Two blue lights at a robot's front corners show people ahead and beside it where it is. Each needs a lens that spreads an LED module, 40 x 12 mm, into an even glow. Take the robot's middle and the foremost point of its front cover as datum. The cover, 3 mm thick, runs back from there in an arc of 720 mm radius, and from 225 mm across turns the corner at 75 mm radius. Its window, seen from the front, runs from 165 to 263 mm across and is 22 mm high with 6 mm corners. A light strip ends square at 121 mm across, 28 mm high there and centred on the window's height, and the lens should continue it. Wiped daily; the same piece should serve left and right, 400 a year.

A mould for this lens could open straight, with hardly a change, but where the lamps sit the plastic is up to 16 mm thick, and would sink and cool slowly. At 400 a year I print it solid in clear PETG, whose layers scatter the light, so no separate diffuser is needed.

It has four parts in one. A cap 1.9 mm thick lies on the cover, 28 mm high like the strip; it begins 0.5 mm from the strip's end and wraps the corner, so it shows from the side and hides the window's cut edge. Its corners next to the strip are square: the 9 mm radius of its other end would leave a notch above and below the joint. A plug fills the window with 0.8 mm to spare and locates the lens. Behind it a 44 x 14 mm pad ends in a flat at 45 degrees for an LED module, up to 14 mm behind the surface, which gives the light depth to spread.

That module alone can't make the glow even. It faces the corner, and the lens from 121.5 to 210 mm across lies behind the module's face, where only scattered light would get. So the plug is drawn for a window that starts at 124.5 mm across instead of 165 mm, and two more modules sit side by side between there and the corner's pad, 6 mm apart. They share a second pad, 92 x 14 mm, whose flat follows the front up to 14 mm behind the surface. From there their light spreads some 11 mm to each side and closes the 6 mm; straight on the plug's back, behind 5 mm of plastic, it would spread only some 4 mm and show as spots. Between the two pads some 2 mm of the lens are left to scattered light, like the cap's 3 mm rim on the cover. The cap ends 67 mm behind the cover's foremost point, just past the window's edge; further back it would lie on the closed cover and stay dim.

I ask the cover's designer to start the window at 124.5 mm, and the wiring's designer to feed two more modules a side and to lead the light strip's cable on the left behind them, as it now crosses the second pad's place.

Top and bottom are alike, so the lens turned over fits the other corner. It goes in from the front and is glued.

The model, in FreeCAD:

```python
"""Chin lens. A cap that lies on the chin, the robot's low front cover, a plug in its window and flats for three lamps.

x = 0 is the robot's middle, the cover's foremost point lies at y = -436, and z = 0 is the middle of the lens's height.
"""

import math
import FreeCAD as App
import Part
from FreeCAD import Vector

HALF, NOSE = 285, 278  # half width at the flank and at the nose
FRONT, FRONT_R, FRONT_CORNER = -436, 720, 60
NOSE_Y = -400  # the flank draws in from bow_y to here
WALL = 3  # formed covers
SEAM = 1
CHIN_PLAN = dict(nose=NOSE - 6, front_corner=FRONT_CORNER + 15, bow_y=-60)
LENS_H, LENS_X, LENS_Y, LENS_RIM = 22, 124.5, -372, 3
BAND_X = 121
UP = Vector(0, 0, 1)


def plan(inset, nose, front_corner, bow_y):
    """The body's front quarter seen from above: bowed front, a flank that draws in toward the nose, a round corner."""
    bow = ((NOSE_Y - bow_y) ** 2 + (HALF - nose) ** 2) / (2 * (HALF - nose)) - inset
    half, front, fr, r = HALF - inset, FRONT + inset, FRONT_R - inset, front_corner - inset
    front_centre = Vector(0, front + fr, 0)
    bow_centre = Vector(half - bow, bow_y, 0)
    # the corner's arc touches the front's and the flank's from inside
    to_front, to_bow = fr - r, bow - r
    apart = math.hypot(half - bow, bow_y - front - fr)
    turn = math.atan2(bow_y - front - fr, half - bow) + math.acos((to_front ** 2 + apart ** 2 - to_bow ** 2) / (2 * to_front * apart))
    corner = front_centre + Vector(math.cos(turn), math.sin(turn), 0) * to_front
    flank = math.atan2(corner.y - bow_centre.y, corner.x - bow_centre.x)
    edges = [
        Part.ArcOfCircle(Part.Circle(front_centre, UP, fr), -math.pi / 2, turn).toShape(),
        Part.ArcOfCircle(Part.Circle(corner, UP, r), turn, flank).toShape(),
        Part.ArcOfCircle(Part.Circle(bow_centre, UP, bow), flank, 0).toShape(),
        Part.makeLine(Vector(half, bow_y, 0), Vector(0, bow_y, 0)),
        Part.makeLine(Vector(0, bow_y, 0), Vector(0, front, 0)),
    ]
    return Part.Face(Part.Wire(edges))


def band(outer, inner):
    """The layer between two insets of the chin's plan."""
    outside, inside = [
        plan(inset, **CHIN_PLAN).extrude(Vector(0, 0, 2 * LENS_H)).translated(Vector(0, 0, -LENS_H))
        for inset in (outer, inner)
    ]
    return outside.cut(inside)


def lamp_flat(middle, along, half_length, out):
    """A block 14 high whose back is a lamp's flat."""
    a, b = middle - along * half_length, middle + along * half_length
    outline = Part.Face(Part.makePolygon([a, b, b + out, a + out, a]))
    return outline.extrude(Vector(0, 0, 14)).translated(Vector(0, 0, -7))


# continues the strip; the side's outline takes over in the corner
x0, height = BAND_X + SEAM / 2, LENS_H + 2 * LENS_RIM
front = Part.makeBox(HALF - 30 - x0, 80, height, Vector(x0, FRONT - 10, -height / 2))

side = Part.makeBox(60, LENS_Y + LENS_RIM - (FRONT + 40), height, Vector(HALF + 10 - 60, FRONT + 40, -height / 2))
side = side.makeFillet(6 + LENS_RIM, [e for e in side.Edges if e.BoundBox.XLength > 1])

x0, height = LENS_X + 0.8, LENS_H - 2 * 0.8
plug = Part.makeBox(HALF - 22 - x0, 72, height, Vector(x0, FRONT - 10, -height / 2))
plug = plug.makeFillet(6 - 0.8, [e for e in plug.Edges if e.BoundBox.YLength > 1])

# where the corner's lamp sits behind a chin lens
chin_lamp = lamp_flat(Vector(236, -381, 0), Vector(1, 1, 0).normalize(), 22, Vector(1, -1, 0).normalize() * 30)
# the two lamps beside it; its ends run straight back, to pass the window
front_lamps = lamp_flat(Vector(171, -401, 0), Vector(4, 1, 0).normalize(), 46, Vector(0, -30, 0))

cap = band(-2, -0.1).common(front.fuse(side).removeSplitter())
lens = cap.fuse(band(-0.1, WALL).common(plug)).removeSplitter()
behind = band(1, 40)
lens = lens.fuse(behind.common(chin_lamp)).removeSplitter()
lens = lens.fuse(behind.common(front_lamps)).removeSplitter()

result = lens
Part.show(result)
```
